All plugs of a robot arm meet at one panel in the back of its cast base. Please lay that panel out.

Datum is the panel's centre. It drops into a recess 111 x 205 mm, corner radius 18.5, 4 mm deep, on a gasket that squeezes to 1 mm. Its face must end flush, since the base may bolt to a column. Six M4 threads sit at (±33, ±96) and (±50, 0). The window behind it is 90 x 180 mm, and everything mounted must fit through.

It carries four power sockets (body Ø23, flange 35 square, M3 on a 28.3 square), four feedback sockets (Ø17, flange 26, M3 on 19.8), four M14 air bulkheads with 17 mm hexagons, an M8 earth stud and an M6 shield stud. Every socket shell must be bonded to earth. Expect splashing water. 150 a year.

The recess leaves 3 mm for the sheet. I take stainless steel and leave it bare: it needs no coat against splashes, and every shell bonds to the earth stud through its screws and the bare sheet. It is a flat laser-cut part with no bends. Its face ends flush, but the earth stud stands 37 mm out of it, and the plugs stand out too. The base can't seat on a closed column, so I ask the column's designer for an opening of at least 110 x 204 mm behind the panel, with room for the plugs and their cables.

One row serves one motor, power beside feedback. But all four rows take plugs of the same sizes. With no marks and a single key position a fitter can cross two axes, and a drive then moves the wrong joint. So each row has its axis number, 4 to 1 from the top, engraved 5 mm high and 0.2 mm deep between its two sockets, where 15.7 mm of sheet lie between the holes. I order the sockets with a different key position for each row, and the cables' plugs to match, so a plug enters only its own row. Rows are 37 mm apart, which leaves 2 mm between the 35 mm flanges. The three columns stand at x -25, 11 and 35, with the air ports outermost, and all fit the 90 mm window. Both studs go above the rows, where a spanner has room.

Socket holes are 0.3 mm over the body, bulkhead holes 14.5 mm, and screw holes 3.4 and 4.5 mm. The six edge screws lie no more than 98 mm apart along the long sides, which 3 mm steel can bridge on a rubber gasket.

The part in build123d (millimetres):

```python
"""Connector panel."""

from build123d import *

CLEAR = {3: 3.4, 4: 4.5, 5: 5.5, 6: 6.6, 8: 9, 12: 13.5}  # clearance holes
PANEL_W = 110
PANEL_H = 204
PANEL_T = 3
PANEL_R = 18
PANEL_SCREWS = [(s * x, y) for x, y in ((33, 96), (50, 0), (33, -96)) for s in (-1, 1)]
SOCKET_ROWS = [40.5 - 37 * k for k in range(4)]  # axes 4, 3, 2 and 1, from the top; the sockets of each row have a key position of their own
POWER_SOCKET = dict(x=-25, d=23, flange=35, holes=28.3)  # push-pull flange socket, size 3
SIGNAL_SOCKET = dict(x=11, d=17, flange=26, holes=19.8)  # push-pull flange socket, size 2
AIR_X = 35
AIR_ROWS = [45.5 - 33 * k for k in range(4)]
AIR_THREAD = 14
EARTH_AT, SHIELD_AT = (28, 74), (-25, 72)
NUMBER_X, NUMBER_DEPTH, STROKE = -5.5, 0.2, 0.6  # axis numbers, midway between the holes of each row's sockets
ACROSS, HALF, TALL = (3, STROKE), (STROKE, 2.8), (STROKE, 5)
NUMBERS = {  # the strokes of each number, as middle and size, from the top row down
    4: [((-1.2, 1.1), HALF), ((0, 0), ACROSS), ((1.2, 0), TALL)],
    3: [((0, 2.2), ACROSS), ((0, 0), ACROSS), ((0, -2.2), ACROSS), ((1.2, 0), TALL)],
    2: [((0, 2.2), ACROSS), ((1.2, 1.1), HALF), ((0, 0), ACROSS), ((-1.2, -1.1), HALF), ((0, -2.2), ACROSS)],
    1: [((0, 0), TALL)],
}


def socket_holes(socket):
    half = socket["holes"] / 2
    return [(socket["x"] + dx, y + dy) for y in SOCKET_ROWS for dx in (-half, half) for dy in (-half, half)]


with BuildPart() as panel:
    with BuildSketch():
        RectangleRounded(PANEL_W, PANEL_H, PANEL_R)
        with Locations(*PANEL_SCREWS):
            Circle(CLEAR[4] / 2, mode=Mode.SUBTRACT)
        for socket in (POWER_SOCKET, SIGNAL_SOCKET):
            with Locations(*[(socket["x"], y) for y in SOCKET_ROWS]):
                Circle(socket["d"] / 2 + 0.15, mode=Mode.SUBTRACT)
            with Locations(*socket_holes(socket)):
                Circle(CLEAR[3] / 2, mode=Mode.SUBTRACT)
        with Locations(*[(AIR_X, y) for y in AIR_ROWS]):
            Circle(AIR_THREAD / 2 + 0.25, mode=Mode.SUBTRACT)
        for at, d in ((EARTH_AT, 8), (SHIELD_AT, 6)):
            with Locations(at):
                Circle(CLEAR[d] / 2, mode=Mode.SUBTRACT)
    extrude(amount=PANEL_T)
    with BuildSketch(Plane.XY.offset(PANEL_T)):  # axis numbers, engraved in the outer face
        for y, strokes in zip(SOCKET_ROWS, NUMBERS.values()):
            for (dx, dy), size in strokes:
                with Locations((NUMBER_X + dx, y + dy)):
                    Rectangle(*size)
    extrude(amount=-NUMBER_DEPTH, mode=Mode.SUBTRACT)

result = panel.part
```
